Design the cutting ring of a hub dicing blade. It cuts silicon wafers up to 0.4 mm thick and 0.03 mm into the tape below, with a kerf of 0.030 mm at most, and must allow 0.1 mm of radial wear. The saw fixes its outside diameter at 55.56 mm. It is carried on the flat face of an aluminium hub that ends at 54.22 mm diameter; on that same face, concentric with it, the saw's flange bears out to 48 mm and must not touch the ring. It turns at up to 60,000 rpm, takes up to 0.4 N m, runs in deionised water, and has to conduct to the hub so that the saw can sense its height. We need 200,000 a year.

A kerf of 0.030 mm leaves room for an edge 0.020 mm thick, with the rest for wobble and grains. A loose ring that thin is hard to handle, and glue could insulate it, so it is plated straight onto the hub: nickel with diamond grit trapped in it, since diamond grinds silicon. The hub is left oversize for the plating, so that the whole ring has metal to grow on; the ring is then ground to 55.56 mm, true to the hub's bore, and the hub is etched back to 54.22 mm to free the cutting edge.

The ring is a plain flat annulus with a square rim. Beyond the hub it stands 0.67 mm free; wafer, tape and wear use 0.53 mm, which keeps the hub 0.14 mm off the wafer.

Its 48.22 mm bore clears the flange by 0.11 mm a side and leaves a bonded band 3 mm wide, or 483 mm². At full speed the ring pulls outwards with 110 N in all, so the bond averages 0.23 MPa. Torque adds 400 N mm / (25.6 mm × 483 mm²) = 0.03 MPa.

The model, in OpenSCAD:

```openscad
// Blade ring. Nickel and diamond, plated together on the hub: the grit in its square rim grinds the kerf.

$fn = 360;

BLADE_D = 55.56; // hub blade standard
EXPOSURE = 0.67; // free height of the cutting edge
BLADE_T = 0.02; // for a kerf of 0.020 to 0.025
BOND_W = 3; // band of the ring that is fast to the hub
RIM_D = BLADE_D - 2 * EXPOSURE;
RING_BORE_D = RIM_D - 2 * BOND_W;

module ring() {
    linear_extrude(height = BLADE_T)
        difference() {
            circle(d = BLADE_D);
            circle(d = RING_BORE_D);
        }
}

ring();
```
